We need the rotor for two corners of a 21 g indoor quadcopter, the ones that turn anticlockwise seen from above.

Take the motor can's top face as z = 0, on the shaft's axis. The shaft is 0.8 mm in diameter and ends at z = 4.5; a nose 2.2 mm across stands 0.4 high round it. The guard ring has an inner radius of 16.5 at z = 1.2 and flares upward at 7.4°; its rim ends at z = 4. Lugs below it reach in to radius 16.3. A support arm's top rises from z = −2.8 at radius 3.9 to 1.7 at radius 16.3. Stay below z = 12.

At full throttle it must lift about 10 g at 29,000 rpm on 0.55 mN·m; a stall gives 1.1 mN·m. Buyers pull it off by hand, and the motor leaves its seat at about 37 N. They must be able to tell it from the clockwise rotor; this one's motor has white and black leads. Quantity: 200,000 a year.

Lift from a small disc at little torque calls for light blades, and crashes call for tough ones. Polypropylene gives both, and injection moulding suits the quantity.

Four blades reach a radius of 15.4 mm, over 1 mm inside the ring. Their pitch falls from about 42° at the hub to about 19° at the tip. Seen from above they do not overlap outside the hub, so a plain two-plate mould can open along the shaft. They are 0.8 mm thick at mid-chord and thinner at the edges.

The hub is 7 mm across and cored to a 0.7 mm wall round a 2.2 mm boss. The bore is 0.82 mm, with three narrow ribs on a 0.71 mm circle. I aim for a grip of 13 N, to be tested: a stall asks 1.1 / 0.4 = 2.8 N at the shaft's surface, and the motor stays put up to 37 N. A shoulder stops the shaft, which leaves the hub's rim 0.5 mm above the can and the boss 0.5 mm above the nose.

Two pips under each of two opposite blades mark the hand.

The part in CadQuery (millimetres):

```python
"""Propeller anticlockwise. Here z = 0 is the hub's lower face, 0.5 above the motor can's top face.
PROP_Z and MOTOR_Z are the heights of these two faces over the floor that the quadcopter stands on."""

import cadquery as cq

PROP_Z, PROP_R = 16.6, 15.4
HUB_R, HUB_BARREL, HUB_H, HUB_CAP_R, HUB_WALL = 3.5, 4.7, 9.2, 1.2, 0.7
PROP_BORE, PROP_BOSS_D, PROP_BOSS_Z = 0.82, 2.2, 0.4  # for a 0.8 shaft
LOBE_BORE, LOBE_W = 0.71, 0.16  # three narrow crush ribs grip it with about 13 N, a third of what holds the motor in its pod
VENT_D = 0.5  # from the shoulder that the shaft stops on to the hub's tip
BLADE = [(1.7, 2.1, 4.55, -1.45, 0.35), (3.6, 3.4, 4.85, -1.45, 0.55), (6, 3.9, 5, -1.45, 0.85), (8.5, 3.75, 4.6, -1.45, 1.15),
         (11, 3.2, 4.05, -1.55, 1.5), (13.3, 2.5, 3.6, -1.7, 1.8), (15.6, 1.7, 3.25, -1.85, 2.05)]
BLADE_T = 0.8
BLADE_FULLNESS = [(0, 0.5), (0.25, 0.95), (0.5, 1), (0.75, 1), (1, 0.6)]  # share of the chord, share of the thickness
BLADES, CAMBER = 4, 0.06
MARK_R, MARK_H = 0.45, 0.2
MOTOR_Z = 16.1
SHAFT_OUT = 4.5


def turned(points):
    """A solid of revolution about z, through (r, z) corners."""
    return cq.Workplane("XZ").polyline(points).close().revolve(360, (0, 0), (0, 1))


def camber_line(row, share):
    """A point on a blade section's middle line (0 the trailing edge, 1 the leading edge), and the normal there."""
    span, lead_y, lead_z, trail_y, trail_z = row
    chord = cq.Vector(0, lead_y - trail_y, lead_z - trail_z)
    up = cq.Vector(0, -chord.z, chord.y)
    return cq.Vector(span, trail_y, trail_z) + chord * share + up * (4 * CAMBER * share * (1 - share)), up.normalized()


def blade():
    """One blade along x, for a rotor that turns anticlockwise."""
    sections = []
    for row in BLADE:
        faces = []
        for side in (1, -1):
            points = []
            for share, full in BLADE_FULLNESS:
                middle, up = camber_line(row, share)
                points.append(middle + cq.Vector(0, 0, side * full * BLADE_T / 2 / up.z))
            faces.append(points)
        back, face = faces
        sections.append(cq.Wire.assembleEdges([
            cq.Edge.makeSpline(back),
            cq.Edge.makeLine(back[-1], face[-1]),
            cq.Edge.makeSpline(face[::-1]),
            cq.Edge.makeLine(face[0], back[0]),
        ]))
    disc = cq.Workplane("XY").circle(PROP_R).extrude(HUB_H, both=True)
    return cq.Workplane(obj=cq.Solid.makeLoft(sections)).intersect(disc)


def hand_mark(row):
    """A low, round pip under a blade, at the middle of one of its sections."""
    middle, up = camber_line(row, 0.5)
    centre = middle - cq.Vector(0, 0, BLADE_T / 2 / up.z) + up * (MARK_R - MARK_H)
    return cq.Workplane("XY").sphere(MARK_R).translate(centre)


def rotor(marks):
    """A propeller that turns anticlockwise, with so many pips."""
    boss, skirt = PROP_BOSS_D / 2, HUB_R - HUB_WALL
    propeller = (
        cq.Workplane("XZ")
        .lineTo(HUB_R, 0)
        .lineTo(HUB_R, HUB_BARREL)
        .spline([(HUB_CAP_R, HUB_H - 0.3)], tangents=[(-0.02, 1), (-1, 0.85)], includeCurrent=True)
        .threePointArc((HUB_CAP_R / 2, HUB_H - 0.07), (0, HUB_H))
        .close()
        .revolve(360, (0, 0), (0, 1))
    )
    wing = blade()
    for i in range(BLADES):
        propeller = propeller.union(wing.rotate((0, 0, 0), (0, 0, 1), i * 360 / BLADES))
    for row in BLADE[2:2 + marks]:
        for angle in (0, 180):
            propeller = propeller.union(hand_mark(row).rotate((0, 0, 0), (0, 0, 1), angle))
    # cored from below round the boss
    propeller = propeller.cut(turned([(0, 0), (skirt, 0), (skirt - 0.1, HUB_BARREL), (skirt - 0.5, HUB_BARREL + 1.7), (boss + 0.1, HUB_BARREL + 1.7), (boss, PROP_BOSS_Z), (0, PROP_BOSS_Z)]))
    bore, vent, shoulder = PROP_BORE / 2, VENT_D / 2, MOTOR_Z + SHAFT_OUT - PROP_Z
    propeller = propeller.cut(turned([(0, PROP_BOSS_Z), (bore + 0.2, PROP_BOSS_Z), (bore, PROP_BOSS_Z + 0.3), (bore, shoulder), (vent, shoulder), (vent, HUB_H - 0.3), (vent + 0.25, HUB_H + 0.3), (0, HUB_H + 0.3)]))
    ring = turned([(bore, PROP_BOSS_Z + 0.4), (LOBE_BORE / 2, PROP_BOSS_Z + 0.9), (LOBE_BORE / 2, shoulder), (bore + 0.1, shoulder), (bore + 0.1, PROP_BOSS_Z + 0.4)])
    lobes = cq.Workplane("XY").polarArray(bore, 0, 360, 3).rect(bore, LOBE_W).extrude(HUB_H)
    return propeller.union(ring.intersect(lobes))


result = rotor(marks=2)
```
